Design the trunk and two bending legs of a small walker that works in warm culture medium; 20 a year. Datum: x from the middle, y back from the front face, z up. Legs at x ±3.5 mm.

- Anchors, 4 wide, 2.2 high, 2 deep: front faces at y 0, centres at z 17.1. Each has a groove underneath, 0.1 deep, 0.7 wide, 2.8 long, 0.9 behind its face. They plug in from the front and pull down with up to 2 mN. Tongs need 1.4 mm of height beside them, 1.5 deep.
- Feet: rigid walls, 4 wide, rear face at y 2.8, from a shoulder at z 0.8 up to 5.4. A plate clamps each leg from behind, with 0.8 pegs at z 1.75 and 4.2.
- Float: rests at z 21.6, on 0.8 pins at x ±3.5, y 1.4 that enter 1.7.

Muscle pulls 0.55 ahead of y 0. Bending a leg 8° may take 0.35 mN of it, and the leg must spring back. Leg lengths must match within 0.05.

The legs must bend for a third of a millinewton and return unaided, so each is a strip of soft silicone, and one casting in a hand mould makes both to the same length. A strip 4 by 0.5 mm with 10 mm free has 1.8 MPa × 0.042 / 10 = 7.5 µN m a radian. Eight degrees is 1.05 µN m, or 0.29 mN at the 3.6 mm lever.

The strips run flush with the back of a 12 by 3.3 by 6.2 mm block, against the feet's walls, and end at the shoulder. The pockets are 0.05 mm tight on the anchors. A 0.1 mm bead on each floor drops into the groove and lets go over 45° ramps. About 0.6 mm of silicone under each pocket takes the muscle's pull. Notches beside the pockets admit the tongs; the outer ones run out through the block's ends.

Pin and peg holes are 0.6 mm, so the silicone grips the 0.8 mm shanks. The pin holes run on into the pockets.

CAD program (build123d, mm):

```python
"""Body. A block with two hanging strips. Origin: in the front face's plane, level with the underside of the feet's decks."""

from build123d import *

LEG_PITCH = 7
LEG_W = 4  # strips, anchors and feet
WALL = 0.8  # of the feet
LIP = 0.6  # of each anchor's seat, on the side toward which the muscle pulls
GRIP = 0.2  # silicone and foam are this tight on pins and pegs
ANCHOR_D = 2
ANCHOR_H = 2.2
BEAD_Y = 0.9  # from the seat's mouth
BEAD_H = 0.1
BEAD_W = 0.7  # at its root
BEAD_RAMP = 45
BEAD_L = 2.6
PACKER_GAP = 1.8  # in each foot, for a soft block under the anchor of the muscle's lower end
PACKER_H = 1.9  # that block's free height: squeezed 5% under the lower anchor
LOWER_Z = WALL + PACKER_GAP + ANCHOR_H / 2
FOOT_TOP = LOWER_Z + ANCHOR_H / 2 + LIP
STRIP_T = 0.5
STRIP_FREE = 10
STRIP_Y = ANCHOR_D + WALL  # front face
BODY_W = 12
BODY_D = STRIP_Y + STRIP_T
BODY_H = 6.2
BODY_Z = FOOT_TOP + STRIP_FREE
BODY_TOP = BODY_Z + BODY_H
UPPER_Z = BODY_Z + LIP + ANCHOR_H / 2
POCKET_GRIP = 0.05  # on the upper anchor
POCKET_W = LEG_W - POCKET_GRIP
POCKET_H = ANCHOR_H - POCKET_GRIP
NOTCH_W = 0.8  # on both sides of each pocket: they bare the anchor's sides for tongs or tweezers
NOTCH_H = 1.4
NOTCH_D = 1.5
STRIP_END = WALL  # the strip and its backing plate butt on the deck: that shoulder sets the leg's length and squares the sole
PEG_D = 0.8
PEG_SOCKET = PEG_D - GRIP
PEGS = [(0, WALL + PACKER_H / 2), (0, LOWER_Z + 0.5)]
PIN_Y = 1.4
PIN_D = 0.8
PIN_HOLE = PIN_D - GRIP
SIDES = (1, -1)  # left, right
FROM_FRONT_EDGE = (Align.CENTER, Align.MIN, Align.MIN)


def bead(length):
    """The catch's ridge, along x, on a floor at z = 0 whose front edge is at y = 0."""
    with BuildPart() as ridge:
        with BuildSketch(Plane.YZ):
            with Locations((BEAD_Y, 0)):
                Trapezoid(BEAD_W, BEAD_H, BEAD_RAMP, align=(Align.CENTER, Align.MIN))
        extrude(amount=length / 2, both=True)
    return ridge.part


legs = [side * LEG_PITCH / 2 for side in SIDES]
catch = bead(BEAD_L)
with BuildPart() as body:
    with Locations((0, 0, BODY_Z)):
        Box(BODY_W, BODY_D, BODY_H, align=FROM_FRONT_EDGE)
    # strips, flush with the block's back
    with BuildSketch(Plane.XZ.offset(-STRIP_Y)):
        with Locations([(x, STRIP_END) for x in legs]):
            Rectangle(LEG_W, BODY_Z - STRIP_END, align=(Align.CENTER, Align.MIN))
        with Locations([(x, 0) for x in legs]):
            with Locations(PEGS):
                Circle(PEG_SOCKET / 2, mode=Mode.SUBTRACT)
    extrude(amount=-STRIP_T)
    # pockets for the upper anchors
    with BuildSketch(Plane.XZ):
        with Locations([(x, UPPER_Z) for x in legs]):
            Rectangle(POCKET_W, POCKET_H)
    extrude(amount=-ANCHOR_D, mode=Mode.SUBTRACT)
    with Locations([(x, 0, UPPER_Z - POCKET_H / 2) for x in legs]):
        add(catch)
    # notches for the tongs; the outer ones run out through the block's ends
    with BuildSketch(Plane.XZ):
        with Locations([(x, UPPER_Z) for x in legs]):
            Rectangle(LEG_W + 2 * NOTCH_W, NOTCH_H)
    extrude(amount=-NOTCH_D, mode=Mode.SUBTRACT)
    # pin holes, which run on into the pockets
    with Locations([(x, PIN_Y, BODY_TOP) for x in legs]):
        Hole(PIN_HOLE / 2, BODY_TOP - UPPER_Z)

result = body.part
```
